This rib crosses the middle of a grill basket's leaf and supports the fish. Four go into each basket, so we need 200,000 a year.

It lies across the outer face of a flat frame of 4 mm steel wire and is fixed to it at two crossings. Measured in plan from the basket's centre line, along the rib, the crossings are at 77 to 78 mm on one side and 84 to 84.5 mm on the other. The spread covers the four places where it is used. The frame wire crosses it at 60 to 70°.

At the centre line its inner face must stand at least 9 mm out from the frame's outer face, to make room for the fish. Up to 10 N presses outward there, from the fish's weight and the clamping. It must not stay bent. Expect 300 °C, fat and washing, and bare hands on the ends. Block as little of the fire as you can.

A thin wire blocks little heat, so the question is how thin. With 10 N at the centre line, between supports 77 and 84 mm away, the bending moment is 10 x 77 x 84/161, or about 400 N·mm. A 2.2 mm wire takes that at about 385 MPa, under the 500 MPa yield of drawn S355. At 1.8 mm it would be about 700 MPa.

The room for the fish comes from one shallow bend of 16° at the centre line, with a 50 mm radius. It lifts the middle about 11 mm clear of the frame and leaves both arms straight where they cross it.

The arms are 83 and 89 mm long. That leaves 3 to 6 mm past each crossing, enough for a resistance weld at every one of the four places. The wire is straightened, bent once and cut from the coil, which suits 200,000 a year. The ends get a 0.3 mm chamfer for the hands. Nickel and chromium go on after welding, because the welds need bare wire.

CAD program (OpenSCAD, mm):

```openscad
// Rib 4, in its place in the basket's lower leaf, so its ridge points down, which is outward.
//
// x runs along the basket's centre line from the frame's front bar, the nose; z = 0 is the middle of the frame wire.

$fn = 96;

END_CHAMFER = 0.3; // free ends are deburred
FRAME_WIRE = 4; // the wire that the rib is welded to
SHOULDER_ANGLE = 30;
NECK_X = 299;
HANDLE_R = 14.5;
NOSE_WIDTH = 48;
LOWER_NOSE_ANGLE = 30;
LOWER_BOW_R = 230;
RIB_WIRE = 2.2;
RIB_ARMS = [83, 89]; // from the ridge, fore and aft
FIRST_RIB_X = 42;
RIB_PITCH = 23;
RIB_SLANT = 53;
RIB_BEND = 16; // the same in both leaves
RIB_BEND_R = 50;
RIB_LIFT = 30; // from here a rib is laid on its frame
WELD_SINK = 0.03;

BEND_STEPS = 32;
BOW_STEP = 0.01; // degrees between the points where the gap to a bow is measured

slope = RIB_BEND / 2;
fore = RIB_ARMS[0];
aft = RIB_ARMS[1];

// The two bows of the lower frame, on which the rib lies; nose and shoulder slope alike.
front = tan(LOWER_NOSE_ANGLE);
rear = tan(SHOULDER_ANGLE);
bow_x = (HANDLE_R + NECK_X * rear - NOSE_WIDTH / 2) / (front + rear);
center_y = NOSE_WIDTH / 2 + bow_x * front - LOWER_BOW_R / cos(SHOULDER_ANGLE);

// A point of the wire's axis on an arm of the shallow V, s from the ridge.
function rib_point(s) = [s * cos(slope), -abs(s) * sin(slope)];

// A point of the wire's axis in the bend, where the wire runs at angle a.
function bend_point(a) = [-RIB_BEND_R * sin(a), RIB_BEND_R * cos(a) - RIB_BEND_R / cos(slope)];

// A section of the wire, square to its run at angle a.
function ring(p, a, r) = [
    for (j = [0:$fn - 1])
        let (t = 360 * j / $fn)
        [p.x - r * cos(t) * sin(a), p.y + r * cos(t) * cos(a), r * sin(t)]
];

// A shallow V whose arms reach 3 to 6 mm past their welds.
module make_rib() {
    r = RIB_WIRE / 2;
    rings = [
        ring(rib_point(-fore), slope, r - END_CHAMFER),
        ring(rib_point(-fore + END_CHAMFER), slope, r),
        for (i = [0:BEND_STEPS])
            let (a = slope - RIB_BEND * i / BEND_STEPS)
            ring(bend_point(a), a, r),
        ring(rib_point(aft - END_CHAMFER), -slope, r),
        ring(rib_point(aft), -slope, r - END_CHAMFER)
    ];
    last = len(rings) - 1;
    polyhedron(
        points = [for (section = rings) each section],
        faces = [
            [for (j = [0:$fn - 1]) j],
            for (i = [0:last - 1], j = [0:$fn - 1])
                let (k = (j + 1) % $fn)
                [i * $fn + k, i * $fn + j, (i + 1) * $fn + j, (i + 1) * $fn + k],
            [for (j = [$fn - 1:-1:0]) last * $fn + j]
        ],
        convexity = 4
    );
}

// Gap between the frame and an arm that runs at angle a through a ridge at this height;
// side is 1 for the bow at +y, -1 for the one at -y.
function weld_gap(x, height, a, side) =
    min([
        for (t = [90 - SHOULDER_ANGLE:BOW_STEP:90 + SHOULDER_ANGLE])
            let (
                px = bow_x + LOWER_BOW_R * cos(t) - x,
                py = side * (center_y + LOWER_BOW_R * sin(t)),
                along = px * cos(RIB_SLANT) + py * sin(RIB_SLANT),
                across = px * sin(RIB_SLANT) - py * cos(RIB_SLANT)
            )
            norm([across, along * sin(a) + height * cos(a)])
    ]) - (FRAME_WIRE + RIB_WIRE) / 2 + WELD_SINK;

// Height and tilt of the rib once both arms lie on the frame.
function seat(x, height = RIB_LIFT, tilt = 0, steps = 6) =
    steps == 0 ? [height, tilt] :
    let (
        fore_gap = weld_gap(x, height, tilt + slope, -1),
        aft_gap = weld_gap(x, height, tilt - slope, 1)
    )
    seat(
        x,
        height - (fore_gap * aft + aft_gap * fore) / (fore + aft),
        tilt + (fore_gap - aft_gap) / (fore + aft) * 180 / PI,
        steps - 1
    );

// That rib with its ridge up over the long axis, let down until both arms lie on the frame.
module laid_rib(place) {
    x = FIRST_RIB_X + (place - 1) * RIB_PITCH / sin(RIB_SLANT);
    laid = seat(x);
    translate([x, 0, 0])
        rotate([90, 0, RIB_SLANT])
            translate([0, laid[0], 0])
                rotate([0, 0, laid[1]])
                    make_rib();
}

rotate([180, 0, 0])
    laid_rib(4);
```
